Design the outer skin of a router spindle. It closes water channels, 11.5 mm wide and open to the outside, in a stainless 304 jacket of 105.00 mm diameter and 213 mm length, whose outer end edges have 1.5 mm chamfers. The water is at up to 3 bar and must never leak. A ring clamp of 110 mm bore (shank h7) grips the skin over 130 mm, a 110 mm flange bears on its front end, and a 103.9 mm flange on the jacket's rear end. Yearly need: 2,000.

Between the jacket and the clamp there is room for a wall of 2.5 mm. That is plenty: 3 bar gives a hoop stress of 0.3 x 52.5 / 2.5 = 6.3 MPa.

The bore is 104.97 mm, 0.03 mm under the jacket, so the sleeve goes on hot and then grips the lands between the channels. A shrink fit alone is no lasting water seal, so both ends are welded. Stainless 304 matches the jacket and welds without filler trouble. A 1.5 mm chamfer in each end of the bore meets the jacket's own and makes a 90 degree vee, 3 mm wide, that the torch can reach to the root.

It is turned from tube with stock left on the outside. The weld and the fits distort it slightly, so 110 h7 is ground last. Its length equals the jacket's, and the seams are ground flush for the flanges.

CAD program (build123d, mm):

```python
"""Body."""

from collections import namedtuple
from build123d import *

Turned = namedtuple("Turned", "outside bore grooves recesses", defaults=((), ()))
BODY_SHRINK = 0.03
WELD_EDGE = 1.5  # on body and jacket: a 90 degree vee in each end face, wide enough for the torch to reach its root
SEAM_EDGE = 0.15
BODY_D = 110
BODY_L = 213
JACKET_D = 105
BODY = Turned(
    outside=[(BODY_D, 0, SEAM_EDGE), (BODY_D, BODY_L, SEAM_EDGE)],
    bore=[(JACKET_D - BODY_SHRINK, 0, WELD_EDGE), (JACKET_D - BODY_SHRINK, BODY_L, WELD_EDGE)])


def half_section(shape):
    corners = shape.outside + shape.bore[::-1]
    with BuildSketch(Plane.XZ, mode=Mode.PRIVATE) as section:
        Polygon(*[(d / 2, z) for d, z, *_ in corners], align=None)
        for d, z, edge in [c for c in corners if any(c[2:])]:
            corner = section.vertices().sort_by_distance((d / 2, z, 0))[0]
            (chamfer if edge > 0 else fillet)(corner, abs(edge))
        for grooves, side in ((shape.grooves, Align.MIN), (shape.recesses, Align.MAX)):
            for d, z, width in grooves:
                with Locations((d / 2, z)):
                    Rectangle(d / 2, width, align=(side, Align.MIN), mode=Mode.SUBTRACT)
    return section.sketch


with BuildPart() as body:
    revolve(half_section(BODY), Axis.Z)

result = body.part
```
